In each server rail one cage guides the 3 mm balls between middle and inner member, in rows 28.28 mm apart; it travels 200 mm between a stop 6 mm and a tab 506 mm behind the front post, and must keep its balls when the inner member is taken out. Above the ball centres, the middle member's web leaves 1.4 mm over its central 20 mm and 3 mm further out, and the inner member's flanges, 11.6 to 13.3 mm off the centreline, stand up 2.2 mm. Right out, 88 N acts 56 mm ahead of the cage; at the front two sprung prongs, 8.6 mm across with barbs 9.8 mm across, must hold it, their barbs starting 2 mm and their ends lying 8 mm behind its front edge. The yearly need is 200,000.

The stops and the travel leave 300 mm of length. Over the inner flanges there is only 0.8 mm of height, so the sheet is 0.5 mm DC01. It is punched flat, roll formed and zinc plated. The section runs low under the web, steps up over the flanges and turns down between the raceways.

Three balls at each end of a row are enough. The end groups are 276 mm apart, so the front one takes 110 N, or 37 N a ball. After loading, ears are staked round each ball. Their tips close to about 2.65 mm, less than the ball's 3 mm, so it cannot drop out.

The front edge has a notch with an 8.8 mm mouth, 1.8 mm long, opening to 11 mm behind it. The barbs must squeeze in by 0.5 mm a side to pass and then spring out. The notch is 8 mm deep, so its floor meets the prongs' ends and stops the cage.

CAD program (FreeCAD, mm):

```python
"""Ball cage. Ears are staked over each ball once it lies in its pocket."""

import math
import FreeCAD as App
import Part
from FreeCAD import Vector

HANDS = (1, -1)
T = 1
SLIDE_W = 40
SLIDE_T = 10
RACE = 1.53
WRAP = 30
OUTER_BALL_Z, INNER_BALL_Z = 2.35, 4.7
SLOPE = math.tan(math.radians(WRAP))
APEX = (RACE + T / 2) / math.cos(math.radians(WRAP))
OUTER_BALL_X = SLIDE_W / 2 - T - RACE
INNER_BALL_X = OUTER_BALL_X - 2 * APEX + (INNER_BALL_Z - OUTER_BALL_Z) * SLOPE
CAGE_T, CAGE_L, STRIP_W, POCKET = 0.5, 300, 4.3, 3.06
BALL_END, BALL_PITCH, CLUSTER = 4, 8, 3  # balls at each end of a row of the cage
CAGE_BALLS_Y = [y for k in range(CLUSTER) for y in (BALL_END + k * BALL_PITCH, CAGE_L - BALL_END - k * BALL_PITCH)]
EARS, EAR_SEAT, STAKE = (1.6, 4.2, 1), 3.1, (1, 1.1, 1.8)  # keep the cage's balls in while the inner member is out
NOTCH_MOUTH, NOTCH_LIP, NOTCH_W, NOTCH_L = 8.8, 1.8, 11, 8  # in the cage's front end, for the lead-in's prongs
CAGE_WEB_Z, CAGE_TOP_Z, CAGE_X = 5.6, 7.25, 10.4


def both_sides(half):
    return [(-c[0], *c[1:]) for c in half[::-1]] + half


CAGE_NOTCH = both_sides([(NOTCH_MOUTH / 2, -1), (NOTCH_MOUTH / 2, NOTCH_LIP, CAGE_T / 2),
                         (NOTCH_W / 2, NOTCH_LIP, CAGE_T / 2), (NOTCH_W / 2, NOTCH_L, CAGE_T / 2)])


def outline(corners):
    """A polygon from its corners, each with an optional fillet radius."""
    points = [Vector(c[0], c[1], 0) for c in corners]
    bends = []
    for i, corner in enumerate(corners):
        point = points[i]
        if len(corner) > 2:
            radius = corner[2]
            before = (points[i - 1] - point).normalize()
            after = (points[(i + 1) % len(points)] - point).normalize()
            middle = (before + after).normalize()
            half_angle = before.getAngle(after) / 2
            setback = radius / math.tan(half_angle)
            bends.append([
                point + before * setback,
                point + middle * (radius / math.sin(half_angle) - radius),
                point + after * setback,
            ])
        else:
            bends.append([point])
    edges = []
    for i, bend in enumerate(bends):
        edges.append(Part.LineSegment(bends[i - 1][-1], bend[0]).toShape())
        if len(bend) > 1:
            edges.append(Part.Arc(*bend).toShape())
    return Part.Face(Part.Wire(edges))


def under_cage(d):
    """The solid under the middle line of the cage's bent strip, with that line moved outwards by d."""
    shift = d * math.tan(math.radians(45 / 2))  # of the corners of the 45 degree bends
    corners = both_sides([
        (CAGE_X - shift, CAGE_WEB_Z + d, 1.5 * CAGE_T - d),
        (CAGE_X + CAGE_TOP_Z - CAGE_WEB_Z - shift, CAGE_TOP_Z + d, 1.5 * CAGE_T + d),
        (INNER_BALL_X + d, CAGE_TOP_Z + d, CAGE_T + d),
        (INNER_BALL_X + d, INNER_BALL_Z - STRIP_W / 2),
    ])
    section = outline(corners).rotated(Vector(0, 0, 0), Vector(1, 0, 0), 90)
    return section.extrude(Vector(0, CAGE_L, 0))


def centred_box(size, centre):
    return Part.makeBox(*size, centre - Vector(*size) / 2)


cage = under_cage(CAGE_T / 2).cut(under_cage(-CAGE_T / 2))
cage = cage.cut(outline(CAGE_NOTCH).extrude(Vector(0, 0, SLIDE_T)))

balls = [Vector(s * INNER_BALL_X, y, INNER_BALL_Z) for s in HANDS for y in CAGE_BALLS_Y]
pockets = [
    Part.makeCylinder(POCKET / 2, 2 * CAGE_T, ball - Vector(CAGE_T, 0, 0), Vector(1, 0, 0))
    for ball in balls
]
cage = cage.cut(pockets)

ears = []
stakes = []
for ball in balls:
    seat = Part.makeCylinder(EAR_SEAT / 2, EARS[2], ball - Vector(0, 0, EARS[2] / 2))
    ears += centred_box(EARS, ball).cut(seat).Solids
    for s in HANDS:
        stakes.append(centred_box(STAKE, ball + Vector(0, s * (EARS[1] + STAKE[1]) / 2, 0)))

result = cage.multiFuse(ears).cut(stakes).removeSplitter()
Part.show(result)
```
